On the idler of a rubber track, something has to hold the inner wheel bearing at its distance from the crank. Measure from the crank's outer face. A fixed axle of 20 mm stands out of it, and the bearing's inner ring, 28.6 mm outside, begins at 15 mm.

An M12 bolt of class 10.9 at the axle's far end squeezes the whole stack against the crank, with up to 60 kN. The crank is S355 plate. Around all this turns the wheel's hub: it has a bore of 47 mm that starts at 4 mm, and between 13 and 15 mm the lugs of a circlip reach in to a diameter of 36 mm. Nothing that stands still may touch them. Water and grit get in here. The yearly need is 100.

The two ends want different diameters, so this is a short stepped ring, turned, drilled and parted off the bar. It is 15 mm long overall.

At the crank it is 36 mm across for 7 mm. Inside its chamfers that end covers about 600 mm², so 60 kN presses on the S355 with only 100 MPa. At the bearing it narrows to 28 mm, which bears on the inner ring alone and passes the circlip's lugs with 4 mm to spare. That face is small, about 210 mm², and sees nearly 290 MPa. I therefore use 42CrMo4 rather than plain steel.

The bore is 20.5 mm and slides over the axle without being fitted to it; the clamped faces do the locating. Phosphate and oil protect it without adding a thick layer in the clamped stack.

The part in build123d (millimetres):

```python
"""Idler spacer. Z runs outward along the axle: the crank's outer face lies at z = 27, the bearing's inner ring begins at z = 42."""

from build123d import *

TRACK_U = 100
DISC_GAP = 74
BEARING_W = 18
BEARING_Z = 3
BEARING_IN = DISC_GAP / 2 + BEARING_Z  # the bearings' faces from the track's middle
BEARING_OUT = BEARING_IN + BEARING_W
SLEEVE_D = 28
SPACER_D, SPACER_NECK_U, SPACER_BORE = 36, 34, 20.5
CRANK_U = 7
CRANK_T = 20


def half_section(points):
    """The half section (r, z) of a turned piece."""
    with BuildSketch(Plane.XZ) as section:
        Polygon(*points, align=None)
    return section.sketch


def steps(*seats, lead=0.5):
    """The (r, z) outline of seats (d, from, to) in a row along z, with a lead-in at each free edge."""
    points = []
    for k, (d, a, b) in enumerate(seats):
        r = d / 2
        points += [(r - lead, a), (r, a + lead)] if k == 0 or seats[k - 1][0] < d - 2 * lead else [(r, a)]
        points += [(r, b - lead), (r - lead, b)] if k == len(seats) - 1 or seats[k + 1][0] < d - 2 * lead else [(r, b)]
    return points


def bored(outline, bore, lead=0.5):
    """Closes a turned outline round a through bore with chamfered mouths."""
    low, high, r = outline[0][1], outline[-1][1], bore / 2
    return outline + [(r + lead, high), (r, high - lead), (r, low + lead), (r + lead, low)]


SEAT_U = TRACK_U - BEARING_OUT
CRANK_OUT_U = CRANK_U + CRANK_T
IDLER_SPACER = steps((SPACER_D, CRANK_OUT_U, SPACER_NECK_U), (SLEEVE_D, SPACER_NECK_U, SEAT_U))

with BuildPart() as spacer:
    revolve(half_section(bored(IDLER_SPACER, SPACER_BORE)), Axis.Z)

result = spacer.part
```
